Every robot arm we ship must say what it is: maker, type, serial number, mass and supply. Please design the blank that carries this text on the turret's right side, where an inspector can read it from the floor.

It lies on a flat, painted cast-iron panel. The free area is 100 mm wide and 65 mm high. It carries no load, but it has to stay readable and in place for the arm's life, among sparks, grinding dust and wiping with solvent. The arm swings at up to 170°/s, so nothing may rattle. 400 a year.

The text must outlast solvent and sparks, so I choose bare metal over a printed label: aluminium 5052-H32, 1 mm thick and laser-cut. It does not rust where it is scratched, and its face takes engraved marking.

The blank is 90 × 55 mm, which leaves 5 mm of panel on every side. Its corners are rounded to 2 mm so that a cloth does not catch.

Glue on paint is only as good as the paint. I use four M4 screws instead, through 4.5 mm holes on a 79 × 44 mm rectangle. They hold the thin sheet down at its corners, so it does not rattle. Their 8 mm heads stay 1.5 mm inside the edge, and between the upper and lower pair a band 36 mm high is free for text across the whole width.

The model, in OpenSCAD:

```openscad
// Rating plate.

$fn = 96;

CLEAR_4 = 4.5;

RATING = [90, 55, 1];
CORNER = 2;
RATING_HOLES = grid(79, 44);

eps = 0.01;

function span(x0, x1, y0, y1) = [[x0, y0], [x1, y0], [x1, y1], [x0, y1]];

function grid(width, height) = span(-width / 2, width / 2, -height / 2, height / 2);

// A sketch through points, with its corners rounded.
module outline(points, radius) {
    offset(r = radius)
        offset(delta = -radius)
            polygon(points);
}

// Plain holes along z, through a sheet that stands on z = 0.
module holes(points, d, thick) {
    for (p = points)
        translate([p[0], p[1], -eps])
            cylinder(d = d, h = thick + 2 * eps);
}

// A flat plate with a pattern of holes.
module plate(points, radius, thick, at, d) {
    difference() {
        linear_extrude(height = thick)
            outline(points, radius);
        holes(at, d, thick);
    }
}

plate(grid(RATING[0], RATING[1]), CORNER, RATING[2], RATING_HOLES, CLEAR_4);
```
